- Leads 5 A at 250 V AC from a wire's clamping screw to a fixed contact in a limit switch.
- Datum (x, y, z), mm: screw axis, on the plastic seat under the terminal; y toward the contact, z up.
- Screw: M3, 0.5 N m, with a 5.8 square clamp washer; the well below it is 4.2 square.
- Contact: a rivet with a 1.5 shank at z -2.8, its seat at y 5.4 facing +y; pressed back with less than 1 N.
- Plastic case: slot 3.36x0.76 centred at y 5, z -5 to -8.2; slot 2.96x0.76 centred at y -4.1, z -1.15 to -4.7.
- Case shoulders at y ±3.05 can take torque; between them a gap 3.7 wide leads to the contact and one 3.3 wide to the other slot.
- A lid lies at z 0.85 over the contact end.
- Dry, -15 to 70 °C.
- Two per switch: 400,000 a year.

At 400,000 a year this is work for a progressive die: pierce, collar and tap, notch, bend and cut off. Brass C260 conducts, bends and takes a thread. All of it is 0.8 mm thick, to fit both slots tightly.

The shape is a staple. A 6 mm square pad carries the screw, a 3.4 mm leg the contact, and a 3 mm tang holds the other side, so the screw cannot tip the pad. The pad's edges meet the case's shoulders after 0.05 mm and take the torque.

- **Thread:** 0.8 mm of strip would give M3 only 1.6 turns. A collar drawn 1 mm down makes it 3.6, and at 3.8 mm across it clears the well.
- **Hold:** both ends are pointed to find their slots, with barbs 0.15 mm a side that dig into the plastic.
- **Current:** beside the rivet hole (3.4 - 1.5) x 0.8 = 1.5 mm² remains, so 5 A means 3.3 A/mm².

CAD program (OpenSCAD, mm):

```openscad
// NC strip.

$fn = 96;

eps = 0.01;
FAR = 60;  // beyond every edge of the strip
AXIS_Z = 10.2;  // middle of the contact above the switch's mounting face; NC_Z and LEG_Z count from there too
LEAD_IN = 0.3;
NC_Y = -2;
NC_Z = 13;
STRIP_T = 0.8;
STRIP_R = 0.7;
PAD = 6;
LEG_W = 3.4;
TANG_W = 3;
COLLAR_H = 1;
LEG_Z = 5;
TANG_L = 4.5;
BITE = 0.15;  // both ends are pointed, with barbs that dig into the slots
BITE_L = 1.2;
RIVET_D = 1.5;
NC_FACE = 3.4;
TANG_REACH = PAD / 2 + STRIP_R + STRIP_T;
M3_D = 3;

function arc(c, r, from, to, steps = 24) =
    [for (i = [0:steps]) let (a = from + (to - from) * i / steps) c + r * [cos(a), sin(a)]];

// The bent strip from the side: y to the right, z up.
module side(reach, leg_end) {
    tang_bend = [STRIP_R + STRIP_T - TANG_REACH, -STRIP_R];
    leg_bend = [reach - STRIP_R - STRIP_T, -STRIP_R];
    polygon(concat(
        [[-TANG_REACH, -TANG_L]],
        arc(tang_bend, STRIP_R + STRIP_T, 180, 90),
        arc(leg_bend, STRIP_R + STRIP_T, 90, 0),
        [[reach, leg_end], [reach - STRIP_T, leg_end]],
        arc(leg_bend, STRIP_R, 0, 90),
        arc(tang_bend, STRIP_R, 90, 180),
        [[STRIP_T - TANG_REACH, -TANG_L]]
    ));
}

// The outline of a leg or tang with its barbed point, from y = 0 toward -y.
module blade(wide, end) {
    top = STRIP_T + 1;
    rotate([90, 0, 0])
        linear_extrude(FAR)
            polygon([
                [LEAD_IN - wide / 2, end],
                [wide / 2 - LEAD_IN, end],
                [wide / 2 + BITE, end + BITE_L],
                [wide / 2, end + BITE_L],
                [wide / 2, top],
                [-wide / 2, top],
                [-wide / 2, end + BITE_L],
                [-wide / 2 - BITE, end + BITE_L]
            ]);
}

// A staple of strip about its screw's axis, z = 0 under the pad, the contact leg toward +y.
module terminal_strip(y, top, face, way) {
    reach = way * (face - y);
    leg_end = LEG_Z - top;
    difference() {
        union() {
            intersection() {
                rotate([90, 0, 90])
                    linear_extrude(PAD + 2, center = true)
                        side(reach, leg_end);
                union() {
                    linear_extrude(FAR, center = true)
                        square(PAD, center = true);
                    translate([0, FAR, 0])
                        blade(LEG_W, leg_end);
                    blade(TANG_W, -TANG_L);
                }
            }
            // collar for the screw's thread
            translate([0, 0, -COLLAR_H])
                cylinder(d = M3_D + STRIP_T, h = COLLAR_H + STRIP_T / 2);
        }
        translate([0, 0, -COLLAR_H - eps])
            cylinder(d = M3_D, h = COLLAR_H + STRIP_T + 2 * eps);
        // rivet hole
        translate([0, reach + eps, AXIS_Z - top])
            rotate([90, 0, 0])
                cylinder(d = RIVET_D, h = STRIP_T + 2 * eps);
    }
}

terminal_strip(NC_Y, NC_Z, NC_FACE, 1);
```
